A terminal box on a router spindle has a spare connector opening that must stay shut against wood dust and splashed water. Design the cover for it.

Taking the opening's centre as datum: the hole is 20 mm across, surrounded by a seat 23.5 mm in diameter and 1.15 mm deep that holds a 20 x 1.5 O-ring. Four M2.5 threads lie on a 19.8 mm square, and the screws have 4.5 mm cheese heads. The roof is flat, with its nearest edge 22 mm away, and a fitted connector's flange begins 21 mm off on one side. There is no load beyond the squeeze of the seal. The opening may be put to use later, so the cover has to come off. One per spindle, 400 a year.

The cover only has to press an O-ring flat and stay removable, so a laser-cut piece of 5052-H32 sheet does it, with no machining or bending.

It is 25 mm square, which covers the 23.5 mm seat with 0.75 mm to spare at the middle of each side. The corners, where there is more metal, carry the four screws. Their 2.9 mm holes give M2.5 screws 0.4 mm of play against the tapped pattern and leave about 1.1 mm to the plate's edges.

The seat is 1.15 mm deep, so a flat plate squeezes the 1.5 mm cord by 0.35 mm. At 2 mm thick the plate stays stiff between screws only 19.8 mm apart. The corners are rounded to 2 mm so they don't catch hands or cables.

The model, in build123d:

```python
"""Blanking plate."""

from build123d import *

def square(centre, width, height=None):
    return [(centre[0] + i * width / 2, centre[1] + j * (height or width) / 2) for i, j in ((-1, -1), (1, -1), (1, 1), (-1, 1))]


def rounded(centre, width, height, radius):
    return [(x, y, radius) for x, y in square(centre, width, height)]


SIGNAL_FLANGE = 25
SIGNAL_PITCH = 19.8
BLANK_T = 2
BLANK_HOLE = 2.9
SIGNAL_PLATE = rounded((0, 0), SIGNAL_FLANGE, SIGNAL_FLANGE, 2)


def outline(corners):
    with BuildSketch() as sketch:
        Polygon(*[corner[:2] for corner in corners], align=None)
        for x, y, radius in [corner for corner in corners if len(corner) == 3]:
            fillet(sketch.vertices().sort_by_distance((x, y, 0))[0], radius)
    return sketch.sketch


def slab(corners, height, edge=0):
    with BuildPart() as body:
        extrude(outline(corners), height, dir=(0, 0, 1))
        if edge:
            chamfer(body.edges().group_by(Axis.Z)[0] + body.edges().group_by(Axis.Z)[-1], edge)
    return body.part


with BuildPart() as plate:
    add(slab(SIGNAL_PLATE, BLANK_T))
    with GridLocations(SIGNAL_PITCH, SIGNAL_PITCH, 2, 2):
        Hole(BLANK_HOLE / 2)

result = plate.part
```
